Two small water taps on a welding head set the flow to its cooling nozzles. Each needs a fixed holder that also joins the tap to its supply hose.

Datum: midway between two M5 threads, 12 mm apart and level, in the flat, upright side of a brass housing.

- Tap and hose end: both G1/4 male, 9 mm long, on one level axis parallel to the face, 19 mm below the datum.
- The tap's 19 mm hexagon must turn clear of the face. Its lever stands on top and reaches 21.5 mm from the axis.
- Screws: M5 cap screws with 8.5 mm heads, reached from the front.
- Water at 3 bar, constantly wet. No corrosion pair with the brass housing.
- The tap is turned by hand many times a day.
- Two per machine, 60 a year.

The holder is a pipe joint and a bracket in one. It is milled from brass C360, which cuts clean threads and does not corrode against the brass housing.

The body is 26 mm square and 26 mm long. A G1/4 thread runs right through, so tap and hose end screw in from opposite sides; their 9 mm threads leave 8 mm between them. The wall round the thread is (26 - 13.2) / 2 = 6.4 mm, stiff enough for daily turning.

The axis lies 13 mm off the face. The tap's 19 mm hexagon reaches 11 mm at its corners and so clears the face by 2 mm. Its lever reaches 21.5 mm and would strike the face, so the tap is screwed in before the holder goes on the housing.

A foot 6 mm thick rises above the body and takes the two M5 screws. They sit 6 mm from the body's side, so their 8.5 mm heads pass it with nearly 2 mm to spare.

The model, in build123d:

```python
"""Tap holder. Its bore lies along x; the foot stands toward +y, which is up. The housing's face is z = 0, and the datum lies on it at y = 19."""

from build123d import *

UP = (0, 0, 1)
RIGHT = (1, 0, 0)
BACK = (0, 1, 0)
CUT = Mode.SUBTRACT


def at(x=0, y=0, z=0, way=UP, x_dir=None):
    """A place on a face, with its own z pointing out of that face."""
    return Location(Plane((x, y, z), x_dir or (RIGHT if abs(way[0]) < 0.9 else BACK), way))


def span(width, middle=0):
    return middle - width / 2, middle + width / 2


CLEAR = {3: 3.4, 4: 4.5, 5: 5.5, 6: 6.6, 8: 9, 10: 11, 12: 13.5}
G14 = 13.16
TAP_HOLDER = 26
TAP_HOLDER_PITCH = 12
TAP_HOLDER_SCREW_Z = 19
TAP_HOLDER_FOOT = 6


def drill(d, depth, *places):
    with Locations(*places):
        Cylinder(d / 2, depth, align=(Align.CENTER, Align.CENTER, Align.MAX), mode=CUT)


def outline(points, plane=Plane.XY):
    """A closed sketch through (u, v) or (u, v, corner radius)."""
    with BuildSketch(plane) as sketch:
        Polygon(*[p[:2] for p in points], align=None)
        for u, v, radius in [p for p in points if len(p) == 3 and p[2]]:
            fillet(sketch.vertices().sort_by_distance((u, v, 0))[0], radius)
    return sketch.sketch


def along_x(points, x, mode=Mode.ADD):
    extrude(outline(points, Plane.YZ.offset(min(x))), abs(x[1] - x[0]), dir=RIGHT, mode=mode)


with BuildPart() as part:
    along_x([(-13, 0), (25, 0), (25, TAP_HOLDER_FOOT), (13, TAP_HOLDER_FOOT), (13, TAP_HOLDER, 4), (-13, TAP_HOLDER, 4)], span(TAP_HOLDER))
    drill(G14, TAP_HOLDER, at(TAP_HOLDER / 2, 0, TAP_HOLDER / 2, RIGHT))
    drill(CLEAR[5], TAP_HOLDER_FOOT, *[at(x, TAP_HOLDER_SCREW_Z, TAP_HOLDER_FOOT) for x in span(TAP_HOLDER_PITCH)])

result = part.part
```
